The last cell of each battery stack needs a conductor from its free pole up to the stack's terminal stud. Take the pole's centre and face as datum.

- Pole: a flat disc of 20 mm diameter with an M6 thread. Its screw is driven from the front.
- Stud: M8, 56.35 mm straight above the pole. Its contact seat faces forward and lies 22.8 mm in front of the pole's face. A second bar goes on top, under the same nut.
- A steel end plate starts 36.35 mm above the pole, and its front lies 0.3 mm ahead of the pole's face.
- A steel channel stands 29.5 mm to one side of the line from pole to stud.

Keep 3 mm or more of air to all steel. The conductor carries 150 A continuously, indoors at up to 40 °C, without forced air. Plan for 4,000 a year.

Pole and stud face the same way but lie 22.8 mm apart in depth, with a steel plate behind the upper one. A Z with two square folds joins them, and both feet lie flat on their seats.

I cut it by laser from 2.28 mm aluminium and fold it on a brake with 2.5 mm inside radii. At 4,000 a year a stamping die is hard to justify. A width of 38 mm gives 87 mm², or 150/87 = 1.7 A/mm², and leaves 10.5 mm to the channel.

The step between the feet ends 22 mm above the pole's centre. That is 14 mm short of the steel plate, and still leaves 19.7 mm from the screw's axis to the metal for a socket wrench.

Each foot runs 13 mm past its hole's centre, which covers the whole pole disc. The holes are 7 mm for the M6 screw and 9 mm for the M8 stud. Tin plating keeps oxide off the contact faces.

The part in OpenSCAD (millimetres):

```openscad
// Terminal link. From the top cell's free pole up to the terminal stud.
// The origin is the pole's centre, on its face; x runs up to the stud, and z forward.

$fn = 96;

MEDIUM = 2.28;
BEND = 2.5;
CLEAR_8 = 9;
STIFFENER_TOP = 105;
RAIL_X = 120;
CELL_T = 71.7;
CELL_H = 204.5;
POLE_H = 2.7;
CELLS = 8;  // in each of two modules
SEPARATOR_T = 0.5;
PAD_FITTED = 1.5;
BACK_LINER_T = 1;
CELL_PITCH = CELL_T + SEPARATOR_T + PAD_FITTED;
END_FLANGE = 27;
CELL_BASE_X = RAIL_X - BACK_LINER_T;
CELL_TOP_X = CELL_BASE_X - CELL_H;
POLE_X = CELL_TOP_X - POLE_H;
STACK_Z = STIFFENER_TOP + END_FLANGE;
CELL_Z = [for (k = [0 : CELLS - 1]) STACK_Z + SEPARATOR_T + CELL_T / 2 + k * CELL_PITCH];
STACK_TOP = CELL_Z[CELLS - 1] + CELL_T / 2 + SEPARATOR_T;
RETAINER_X = CELL_TOP_X - 3;
POST_Z = STACK_TOP + 20;
LINK_W = 38;
LINK_END = 13;
LINK_HOLE = 7;
LINK_R = 4;
LINK_KNEE = 22;
POST_H = 22.5;

run = POST_Z - CELL_Z[CELLS - 1];
rise = POLE_X - RETAINER_X + POST_H;
eps = 0.01;

// Points of an arc about c, from angle a to angle b.
function arc(c, r, a, b, steps = 24) =
    [for (i = [0 : steps]) let (w = a + (b - a) * i / steps) c + r * [cos(w), sin(w)]];

// Section of bent sheet, in x and z; it runs past both ends by eps.
module folded() {
    outer = BEND + MEDIUM;
    low = [LINK_KNEE - outer, outer];
    high = [LINK_KNEE + BEND, rise - BEND];
    polygon(concat(
        [[-LINK_END - eps, 0]],
        arc(low, outer, -90, 0),
        arc(high, BEND, 180, 90),
        [[run + LINK_END + eps, rise], [run + LINK_END + eps, rise + MEDIUM]],
        arc(high, outer, 90, 180),
        arc(low, BEND, 0, -90),
        [[-LINK_END - eps, MEDIUM]]
    ));
}

// Outline from the front, with rounded corners.
module plan() {
    offset(r = LINK_R) offset(delta = -LINK_R)
        translate([-LINK_END, -LINK_W / 2])
            square([run + 2 * LINK_END, LINK_W]);
}

// Cuts a round hole to both sides of the spot.
module hole(spot, d, reach = 5) {
    translate(spot) cylinder(d = d, h = 2 * reach, center = true);
}

difference() {
    intersection() {
        rotate([90, 0, 0])
            linear_extrude(LINK_W + 2 * eps, center = true) folded();
        translate([0, 0, -eps])
            linear_extrude(rise + MEDIUM + 2 * eps) plan();
    }
    hole([0, 0, 0], LINK_HOLE);
    hole([run, 0, rise], CLEAR_8);
}
```
